Light from a sealed box is focused into a fibre by moving the box, and this part then fixes the distance for good. Datum: the box's window face, in millimetres forwards.

- Fibre holder: stainless 304 ring, 3.5 outside, 1.6 long. Its rear end is 0.35 from the datum, and ends up anywhere from 0 to 0.7.
- Window ring on the box: 5 in diameter, weldable, with a 2.5 opening. The part must also shift across it to centre the beam.
- An earthed case starts 2.25 away, or 1.9 with the box nearest; don't touch it.
- A second port lies 6.25 to the side.
- The part is laser welded to holder and box at peak light.
- 200,000 a year.

Two movements are needed, and a short tube gives both: it slides along the holder to focus and across the window to centre. It is turned from 304 bar, the same steel as the holder, so the welds are sound.

The bore is 3.55, which leaves 0.05 on the holder: free to slide, yet a gap that a weld spot can bridge. The outside is 4.5. On the 5 window ring it can move 0.25 any way before its edge overhangs, and the wall is 0.475.

At 1.4 long it covers 1.05 of the holder in the middle position and 0.7 with the box farthest away. With the box nearest, it still clears the earthed case by 0.5. The end on the box is faced square, so it lies flat for welding. The bore has a 0.1 chamfer at that end.

CAD program (CadQuery, mm):

```python
"""Focus sleeve. It slides along the holder to focus the light, and across the box's window to centre it; then both ends are welded."""

import cadquery as cq

BARREL_D = 3.5
LEAD_IN = 0.1
FOCUS_D = 4.5
FOCUS_BORE = BARREL_D + 0.05
FOCUS_L = 1.4
d = FOCUS_D
bore = FOCUS_BORE
length = FOCUS_L

piece = (
    cq.Workplane("XY")
    .circle(d / 2)
    .circle(bore / 2)
    .extrude(length)
    .faces("<Z")
    .edges(cq.selectors.RadiusNthSelector(0))
    .chamfer(LEAD_IN)
)

result = piece
```
